At the back of a sack gripper a member spans the 874 mm between two upright end plates and carries three hangers, which are cut to suit it: a suction-cup lift at mid-span and the rear ends of two air cylinders, 176 mm to either side. The lift loads it with up to 170 N vertically and each cylinder with about 150 N horizontally, 229 mm below the member's axis. The gripper is welded and painted, must stay light because the robot's payload is nearly used up, and 300 are built a year.

Loads come from two directions and the hangers twist it, so a round tube suits best. I take 25 × 1.5 mm in S235, sawn square to 874 mm and welded between the plates.

With the ends counted as free to turn, the lift bends it with 170 × 874 / 4 = 37 N m. The cylinders add 150 × 261 = 39 N m at right angles. Together that is 54 N m on a section modulus of 614 mm³, or 88 MPa, well below S235's 235. The welded ends make it less. The cylinders' twist adds 150 × 229 / 1,228 = 28 MPa of shear, which changes little.

A round tube also lets the hangers slide on and be turned to their angle before they are welded. The tube weighs about 0.8 kg and needs no holes.

The part in CadQuery (millimetres):

```python
"""Cross tube."""

import cadquery as cq

END_Y = 437

WIDTH = 25
WALL = 1.5
LENGTH = 2 * END_Y

result = (
    cq.Workplane("XY")
    .circle(WIDTH / 2)
    .circle(WIDTH / 2 - WALL)
    .extrude(LENGTH)
)
```
